The middle 3,150 mm of a survey submarine needs a smooth outer skin of 450 mm radius, and this part covers one sixth of its girth over half that length; eight are needed a year. Foam lands of 443.85 mm radius reach 130 mm to each side of every lengthwise seam, the seams lie 60° apart, and between the lands a flat foam face stands 441 mm from the hull's axis. Water fills the gaps behind it, so depth puts no pressure across it, but a 300 mm steel sling drawn round the outside pulls with up to 51 kN when the vehicle is lifted.

With equal pressure on both faces, the sling sets the load. It presses with 51,000 / (450 × 300) = 0.38 MPa. If the panel carried all of that as an arch, its 6 mm would see 0.38 × 450 / 6 = 28 MPa. It can't: with a modulus of about 2,800 MPa, an arch of 200 mm free span buckles at π² × 2,800 × 6² / (3 × 200²) = 8 MPa, or at twice that if the glue holds its edges stiffly. So in a hard lift the panel bows inward until the foam face, 3 mm behind it, carries the sling. Pressed flat there, its faces strain by 3 / 447 = 0.7%, which is 19 MPa. PET sheet takes that, doesn't corrode and bends when warm.

The shape is a single curve with no flanges. A laser cuts the flat blank, which is then bent hot over a form of 444 mm radius. One form makes all eight, which suits a one-off vehicle.

The arc is 59.87°, which leaves a 1 mm seam to the next panel, and the 1,574.5 mm length leaves the same at mid-hull. Both long edges lie on foam lands for 130 mm, so only about 200 mm spans free between glue lines. There are no screw holes; glue and the slings hold it.

CAD program (build123d, mm):

```python
"""Centre panel, drawn with its outer face down and one long edge at the origin. The hull's axis runs along Y at x = 0, z = 450."""

import math
from build123d import *

HULL_R = 450
SKIN, SEAM = 6, 1
CENTRE_L = 3150


def sind(angle):
    return math.sin(math.radians(angle))


def cosd(angle):
    return math.cos(math.radians(angle))


def chain(points):
    """Lines through the points; a third number makes the way to that point an arc, anticlockwise if positive."""
    for a, b in zip(points, points[1:]):
        RadiusArc(a[:2], b[:2], -b[2]) if len(b) > 2 else Line(a[:2], b[:2])


def backward(points):
    return [points[-1][:2]] + [(*a[:2], -b[2]) if len(b) > 2 else a[:2] for a, b in zip(points[-2::-1], points[:0:-1])]


def both_sides(points):
    """A right half, drawn upward, and its mirror image."""
    return [*points, *backward([(-p[0], p[1], -p[2]) if len(p) > 2 else (-p[0], p[1]) for p in points])]


def outline(points):
    with BuildSketch() as sketch:
        with BuildLine():
            chain([*points, points[0]])
        make_face()
    return sketch.sketch


def folded(fold, thickness, symmetric=False):
    """Section of a bent sheet from the origin along +X. fold: straight lengths and (angle, inner radius), upward if positive."""
    x = z = heading = 0
    under, over = [(0, 0)], [(0, thickness)]
    for step in fold:
        if isinstance(step, tuple):
            angle, inner = step
            radius, parts = inner + thickness if angle > 0 else -inner, math.ceil(abs(angle) / 120)
            for _ in range(parts):
                after = heading + angle / parts
                x, z, heading = x + radius * (sind(after) - sind(heading)), z - radius * (cosd(after) - cosd(heading)), after
                under.append((x, z, radius))
                over.append((x - thickness * sind(heading), z + thickness * cosd(heading), radius - thickness))
        else:
            x, z = x + step * cosd(heading), z + step * sind(heading)
            under.append((x, z))
            over.append((x - thickness * sind(heading), z + thickness * cosd(heading)))
    return Plane.XZ * outline(both_sides(under[1:] + backward(over)[:-1]) if symmetric else under + backward(over))


PANEL_L = (CENTRE_L - SEAM) / 2
SEAM_ANGLE = math.degrees(SEAM / HULL_R)
CENTRE_FOLD = ((60 - SEAM_ANGLE, HULL_R - SKIN),)

with BuildPart() as panel:
    extrude(folded(CENTRE_FOLD, SKIN), PANEL_L / 2, both=True)

result = panel.part
```
